- Parts the cold nose of a diesel robot from its engine bay, so the cooling fan draws only through the radiator. 30 a year.
- Datum: centreline (x) and ground (z), in mm.
- Opening: floor at z = 198; hull walls at x = ±394 up to 664, 6 thick; fender floors at 654, out to lips at ±742 that are 6 thick, bent up with an inside radius of 6, and end at 694; side panels at ±748; rail underside at 965.
- Fan ring: 436 outside, at (0, 700).
- Hoses, 52 at most, and cables pass at (−255, 770) and (−240, 530), one of 36 each; (240, 530) and (255, 620), one of 42 each; (350, 789), one of 52; (−350, 789), two of 14 and one of 5; and (−650, 920), one each of 8, 6 and 5; all protected from chafing. An 8 mm hose passes at (−245, 930).
- Two M10 studs at (±330, 900) steady a 22 kg radiator.
- Water on the floor must reach a drain on the other side.

It has to stop air, not carry the frame, so 3 mm S235 is enough, welded in wherever it meets the frame. One laser-cut blank fills the opening: narrow between the hull walls, then stepping out over the fenders to within 1 mm of the panels. A folded or split wall would add seams to seal. A welded hull is easily 1 mm out, so a blank 788 wide might not go in between walls 788 apart. This one stands on the floor, and its edges along the hull walls, fenders and rail each keep 1 mm clear, which makes it 786 wide between the walls; the welds close the gap.

The fan ring's hole is 436.4, a close fit for welding. The seven larger passages are all 60 mm. A snap-in grommet with a 4 mm lip then leaves 52, just right for the largest hose, and one grommet serves every place. The small hose has a 16 mm hole for its own grommet. The radiator's studs pass 11 mm holes.

Only the 52 mm hose and the small one fill their grommets. Round the other hoses and the cables some 7500 mm² would stay open, 5% of the fan ring's area, and let air past the radiator. So closed-cell EPDM foam is squeezed in round them once they are through, and again whenever one is changed.

At the foot a notch 40 wide and 15 high lets water through to the drain. Its 600 mm², and the 540 mm² of the gaps at the two panels, leak little air beside the fan ring's 0.15 m².

The model, in OpenSCAD:

```openscad
// Bulkhead. Parts the cold air in the nose from the engine bay, so the cooling fan can draw only through the radiator.
//
// Drawn flat: y is the height above the ground, and z runs aft from the face toward the nose.

$fn = 96;

CLEAR_M10 = 11;  // clearance hole for M10
HALF_WIDTH = 750;
SKIN = 2;
FRAME_X = HALF_WIDTH - SKIN;
FRAME_TOP = 1005;
HULL_X = 394;
HULL_T = 6;
PAN_T = 6;
BELLY_Z = 192;
HULL_OUT = HULL_X + HULL_T;
FLOOR_Z = 654;
FENDER_T = 6;
FENDER_LIP = 40;
GUSSET_TOP = FLOOR_Z + FENDER_LIP;
RAIL = 40;
RAM_HOLE_D = 60;
RADIATOR_STAYS = [[-330, 900], [330, 900]];
BULKHEAD_T = 3;
WELD_GAP = 1;  // to hull walls, fenders and rail, because a welded hull is easily 1 out; the welds close it
COOLING_FAN = [0, 700];
FAN_RING_R = 215;
BULKHEAD_PORTS = [
    [-255, 770],  // hot water
    [-240, 530],  // cooled water
    [240, 530],   // hot oil
    [255, 620],   // cooled oil
    [350, 789],   // air
    [-350, 789],  // blade
    [-650, 920],  // looms
];
VENT_PORT = [-245, 930];
VENT_HOLE_D = 16;

// Round holes, to be cut from a profile.
module holes(points, d) {
    for (p = points)
        translate(p) circle(d = d);
}

pan = BELLY_Z + PAN_T;
lip = FRAME_X - FENDER_T;
top = FRAME_TOP - RAIL;
right = [
    [20, pan + 15],  // the notch at its foot lets water run to the pan's drain
    [20, pan],
    [HULL_X - WELD_GAP, pan],
    [HULL_X - WELD_GAP, FLOOR_Z + 10 + WELD_GAP],
    [HULL_OUT + WELD_GAP, FLOOR_Z + 10 + WELD_GAP],
    [HULL_OUT + WELD_GAP, FLOOR_Z + WELD_GAP],
    [lip - FENDER_T, FLOOR_Z + WELD_GAP],
    [lip - WELD_GAP, FLOOR_Z + FENDER_T],
    [lip - WELD_GAP, GUSSET_TOP + WELD_GAP],
    [FRAME_X - 1, GUSSET_TOP + WELD_GAP],
    [FRAME_X - 1, top - WELD_GAP],
];
left = [for (i = [len(right) - 1 : -1 : 0]) [-right[i][0], right[i][1]]];

linear_extrude(height = BULKHEAD_T)
    difference() {
        polygon(concat(right, left));
        holes([COOLING_FAN], 2 * (FAN_RING_R + BULKHEAD_T) + 0.4, $fn = 360);
        holes(BULKHEAD_PORTS, RAM_HOLE_D);  // one grommet serves them all; foam fills it round the thinner hoses and the cables
        holes([VENT_PORT], VENT_HOLE_D);
        holes(RADIATOR_STAYS, CLEAR_M10);
    }
```
